Between a servo's crank and a tipping tray, one link must turn part of a servo turn into 60° of tray. With the servo's axis as origin and z up, the crank pin runs on a 26 mm radius; the tray's pin rests at x -55, z 40.5 and swings 60° upward and outward about x -90, z 2, between two cheeks 5.6 mm apart. Both pins are 4 mm and take polymer bushes of 5.5 mm outside diameter and 4 mm length, the deck between z 29 and 32 has a 9.5 mm slot from x -95.5 to -10, the force is 40 N in normal use and 160 N if the tray is blocked, and 1,000 are needed a year.

The length follows from the stroke. The tray's pin is 68.3 from the servo's axis at rest and 117.7 when tipped, so with a 26 crank the rod must be between 91.7 and 94.3. At 93, both ends keep about 1.3 in hand before dead centre.

It is laser-cut from 3 mm S355 and blackened. The eyes are reamed for their bushes. The 4 mm bushes stand out of the 3 mm sheet, so they rub on the neighbours instead of the steel, and the cheeks leave 0.8 on each side.

The rod is cranked near the tray's end. It leaves that pin almost level, then dives through the slot. Its middle line is 10.6 off the line of force there, and the 7 x 3 section sees 1.35 x 160 x 10.6 / 24.5 + 160 / 21 = 101 MPa when blocked, well under 355. The 1.35 is for the tight bend: at a middle radius of 9, the stress crowds to its inside.

The model, in FreeCAD:

```python
"""Push rod, drawn flat: the origin is in the crank's eye, on one face of the sheet; x runs to the tray's eye, and z through the sheet. In place, the knee is on the upper side."""

import math
import FreeCAD as App
import Part
from FreeCAD import Vector

LINK_T = 3
ROD_L = 93
ROD_KNEE = (78, -11)
ROD_W = 7
ROD_EYE_R = 5
BUSH = (4, 5.5, 4)


def make_push_rod():
    """Cranked, so that it lies between the tray's cheeks and dives through the slot."""
    start, knee, end = Vector(0, 0, 0), Vector(*ROD_KNEE, 0), Vector(ROD_L, 0, 0)
    half = ROD_W / 2
    bend_r = 9  # on the middle line

    # directions of the two legs, and their normals towards the bend's centre
    u1 = (knee - start).normalize()
    u2 = (end - knee).normalize()
    n1 = Vector(-u1.y, u1.x, 0)
    n2 = Vector(-u2.y, u2.x, 0)
    centre = knee + (n1 + n2) * (bend_r / (1 + n1.dot(n2)))
    mid = (n1 + n2).normalize()
    outer_r = bend_r + half
    inner_r = bend_r - half

    # where the legs' sides run into the eyes
    reach = math.sqrt(ROD_EYE_R**2 - half**2)
    a1 = start + u1 * reach - n1 * half
    a2 = start + u1 * reach + n1 * half
    b1 = end - u2 * reach - n2 * half
    b2 = end - u2 * reach + n2 * half

    outline = [
        Part.LineSegment(a1, centre - n1 * outer_r),
        Part.Arc(centre - n1 * outer_r, centre - mid * outer_r, centre - n2 * outer_r),
        Part.LineSegment(centre - n2 * outer_r, b1),
        Part.Arc(b1, end + u2 * ROD_EYE_R, b2),
        Part.LineSegment(b2, centre - n2 * inner_r),
        Part.Arc(centre - n2 * inner_r, centre - mid * inner_r, centre - n1 * inner_r),
        Part.LineSegment(centre - n1 * inner_r, a2),
        Part.Arc(a2, start - u1 * ROD_EYE_R, a1),
    ]
    wire = Part.Wire([curve.toShape() for curve in outline])
    rod = Part.Face(wire).extrude(Vector(0, 0, LINK_T))
    for eye in (start, end):
        rod = rod.cut(Part.makeCylinder(BUSH[1] / 2, LINK_T + 2, eye - Vector(0, 0, 1)))
    return rod


result = make_push_rod()
Part.show(result)
```
